- The shank's half of a sprung ankle joint on the outer side of a leg brace. It holds pivot, springs and stops, and carries the side bar.
- Datum: ankle axis, x toward the heel, y up, z outward from the stirrup's mid-plane.
- Stirrup: 5 mm thick, with a head of 8.5 mm radius on a 10 mm pin; it swings 10 degrees each way.
- It lifts two 6.7 mm followers by 2.3 mm. Their axes cross y = 0 at x = ±13.3 and lean outward by 11 degrees. Each travel ends on an M8 stop piece above. The front one has a 13 mm lock nut. The rear one carries a 16 mm tube and, under it, a collar with a flat 9.4 mm from the axis, which the body keeps from turning.
- Bar: 5 mm thick, 16 mm wide at its end (y = 17.2) and 24 mm at y = 50; its back lies at z = 2. It hangs on two 8 mm posts at y = 24 and 48. An eccentric ring on the upper post tilts the bar about the lower one, by up to 2.9 degrees each way.
- Load: 50 N m at each step, 100 at most. That is 7 kN on follower and pin, and about 4 kN on each post.
- Above y = 40, stay within 6 mm of the mid-plane on the leg side.
- Sweat, grit; 300 a year.

7 kN on the pin decides the material. The body is 14 mm thick with a 5.3 mm slot for the stirrup. After the seats for pin head and washer, each cheek has 2.85 mm of bearing, so the pressure is 7,000 / (2 × 2.85 × 10) = 123 MPa. I mill it from 7075-T6 and hard anodise it.

The slot ends 9 mm above the axis, half a millimetre over the stirrup's head. The spring channels are 6.8 mm bores, drilled with the body tilted 11 degrees and tapped M8 for their top 11.5 mm, so that each stop piece screws in right above its follower.

Between them a tower rises to carry the bar. A 5 mm pocket sinks the bar flush, and two round reliefs clear the pocket's lower corners. The posts press into reamed holes, with flange seats on the leg side. From y = 38 up the inner face steps back 2 mm to clear the leg. The lower edges have 1.8 mm chamfers.

The model, in CadQuery:

```python
"""Ankle body."""

import cadquery as cq
import math

PRESS = -0.02
BAR_T = 5
ANKLE_T = 14
ANKLE_SLOT = 5.3
ANKLE_SLOT_TOP = 9
ANKLE_PIN_D = 10
PIVOT_SEAT = (13, 1.5)
CHANNEL_X, CHANNEL_LEAN, CHANNEL_TOP, TOWER_SIDE, TOWER_TOP, TOWER_ROOT, ANKLE_BEVEL = 13.3, 11, 34, 9.5, 55, 1.6, 1.8
TOWER_STEP = (38, 2)  # from this height the inner face stands back from the leg
CHANNEL_D, CHANNEL_FLOOR, CHANNEL_THREAD = 6.8, -2.7, 11.5  # a follower rests on the floor while the other works, which cuts its spring's stroke from 4.1 to 2.5 mm
BAR_SCREW_Y = 24
CAM_Y = 48
POST_D = 8
POST_SEAT = (12, 1.5)
BAR_POCKET = [(-8.4, 16.8, 2.2), (8.4, 16.8, 2.2), (8.4, 26, 10), (20, 62), (-20, 62), (-8.4, 26, 10)]
POCKET_RELIEFS, RELIEF_HOLE = [(-7.2, 17.5), (7.2, 17.5)], 3
POSTS = [(0, BAR_SCREW_Y, -ANKLE_T / 2), (0, CAM_Y, TOWER_STEP[1] - ANKLE_T / 2)]


def contour(points, z, height):
    """A plate from z upwards, its outline through (x, y) or (x, y, corner radius)."""
    plate = cq.Workplane("XY", origin=(0, 0, z)).polyline([p[:2] for p in points]).close().extrude(height)
    for p in points:
        if len(p) > 2:
            corner = cq.selectors.NearestToPointSelector((p[0], p[1], z + height / 2))
            plate = plate.edges(corner).fillet(p[2])
    return plate


def hole(at, way, d, deep):
    """The cylinder that cuts a hole."""
    return cq.Workplane(cq.Plane(at, (1, 0, 0), way)).circle(d / 2).extrude(deep)


UP = (0, 0, 1)
DOWN = (0, 0, -1)


def channel(side, s):
    """In the ankle body, z up the rear (1) or front (-1) spring channel."""
    lean = math.radians(CHANNEL_LEAN)
    sin, cos = math.sin(lean), math.cos(lean)
    return cq.Plane((side * (CHANNEL_X + s * sin), s * cos, 0), (cos, -side * sin, 0), (side * sin, cos, 0))


def in_channel(side, out, s):
    return channel(side, s).toWorldCoords((side * out, 0, 0)).toTuple()[:2]


def ankle_edge():
    rear = [(6.5, -15, 9), (10.5, -8.5, 2.5), (*in_channel(1, 5.5, -6.5), 2), in_channel(1, 5.5, CHANNEL_TOP),
            (*in_channel(1, -TOWER_SIDE, CHANNEL_TOP), TOWER_ROOT), in_channel(1, -TOWER_SIDE, TOWER_TOP)]
    return [(-p[0], *p[1:]) for p in rear[::-1]] + rear


half = ANKLE_T / 2
body = (
    contour(ankle_edge(), -half, ANKLE_T)
    .faces("|Z")
    .edges(cq.selectors.BoxSelector((-40, -40, -ANKLE_T), (40, 20, ANKLE_T)))
    .chamfer(ANKLE_BEVEL)
)
body = body.cut(contour(BAR_POCKET, half - BAR_T, BAR_T))
for at in POCKET_RELIEFS:
    body = body.cut(hole((*at, half), DOWN, RELIEF_HOLE, BAR_T))
body = body.cut(cq.Workplane("XY").box(60, 40, ANKLE_SLOT).translate((0, ANKLE_SLOT_TOP - 20, 0)))
body = body.cut(cq.Workplane("XY").box(60, 40, 2 * TOWER_STEP[1]).translate((0, TOWER_STEP[0] + 20, -half)))
body = body.cut(hole((0, 0, half), DOWN, ANKLE_PIN_D, ANKLE_T))
body = body.cut(hole((0, 0, half), DOWN, *PIVOT_SEAT))
body = body.cut(hole((0, 0, -half), UP, *PIVOT_SEAT))
for at in POSTS:
    body = body.cut(hole(at, UP, POST_D + PRESS, ANKLE_T))
    body = body.cut(hole(at, UP, *POST_SEAT))
for side in (1, -1):
    mouth = channel(side, CHANNEL_TOP)
    body = body.cut(cq.Workplane(mouth).circle(8 / 2).extrude(-CHANNEL_THREAD))
    body = body.cut(cq.Workplane(mouth).circle(CHANNEL_D / 2).extrude(CHANNEL_FLOOR - CHANNEL_TOP))

result = body
```
